- Closes the round recess over the mounting screws of a robot arm, so that dirt doesn't gather above the goods.
- Arm hub: end face 70 across; bore 62, 12 deep. A groove in the bore, 62.9 across and 2 wide, starts 7.7 from the face.
- Goes on by hand and stays on while the arm swings at up to 850°/s. A screwdriver takes it off for retightening, and it can be used again.
- Liquid that gets in must find a way out. The hub's axis lies level, and the arm swings from 32° above level to 88° below.
- No mould: the yearly need is only 360.

A cap that snaps in and comes out again needs a springy material, so I take acetal. At 360 a year it is turned from bar and then slit.

The skirt is 11 mm long, 1 mm short of the recess floor, and 1.3 mm thick. A barb 0.3 mm high has its crest 8 mm in, where the arm's groove waits. A closed ring would be too stiff for this, so four cuts right across, 9.5 mm wide, divide the skirt into eight tabs. I estimate 60 N to push the cap on and 180 N to prise it off, both to be tested.

The head is 69 mm across, just inside the hub's 70 mm, so no lip stands out. Under its rim a groove, 6.35 mm wide and 1.2 mm deep, runs out through two of the gaps. It takes the screwdriver and lets liquid drain. It drains fully only with one end at the bottom, so the cap must go on with its groove square to the arm: liquid then runs out whenever the arm passes level.

CAD program (build123d, mm):

```python
"""Hub cap."""

from build123d import *

EDGE = 0.5  # lead-in on bores and spigots, and the break on edges that a hand meets
BARB = 0.3
TAB_GAP = 9.525
PRY_W, PRY_DEPTH = 6.35, 1.2  # a groove under each cap's rim takes a screwdriver and lets liquid out
HUB_D = 70
HUB_BORE = 62
HUB_CAP = 6
HUB_CAP_SKIRT, HUB_CAP_BORE, HUB_CAP_BARB, HUB_CAP_TABS = 11, 59.5, 8, 8
UP = (Align.CENTER, Align.CENTER, Align.MIN)


def section(*points):
    """Half the section of a round piece, through (diameter, z); a third number chamfers that corner."""
    with BuildSketch(Plane.XZ) as sketch:
        Polygon(*[(p[0] / 2, p[1]) for p in points], align=None)
        for d, z, size in (p for p in points if len(p) == 3):
            chamfer(sketch.vertices().sort_by_distance((d / 2, z, 0))[0], size)
    return sketch.sketch


def barb(d, z):
    """Points of a section, upward: a ring barb that leads in toward +z and lets go over 45 degrees."""
    return [(d, z - BARB), (d + 2 * BARB, z), (d, z + 4 * BARB)]


def tabs(count):
    """Cuts right across a skirt that stands on z = 0, and the pry groove through two of the gaps."""
    with PolarLocations(0, count // 2, angular_range=180):
        Box(100, TAB_GAP, 20, align=UP, mode=Mode.SUBTRACT)
    Box(100, PRY_W, 2 * PRY_DEPTH, mode=Mode.SUBTRACT)


def hub_cap_blank():
    grip = HUB_BORE + 0.08
    with BuildPart() as cap:
        revolve(section((0, -HUB_CAP), (HUB_D - 9, -HUB_CAP), (HUB_D - 8, 0.8 - HUB_CAP), (HUB_D - 1, 0.8 - HUB_CAP), (HUB_D - 1, 0, EDGE), (grip, 0),
                        *barb(grip, HUB_CAP_BARB), (grip, HUB_CAP_SKIRT, EDGE), (HUB_CAP_BORE, HUB_CAP_SKIRT), (HUB_CAP_BORE, -2), (0, -2)), Axis.Z)
        fillet(cap.edges().filter_by(GeomType.CIRCLE).group_by(SortBy.RADIUS)[-1].sort_by(Axis.Z)[0], 2)
    return cap.part


with BuildPart() as cap:
    add(hub_cap_blank())
    tabs(HUB_CAP_TABS)

result = cap.part
```
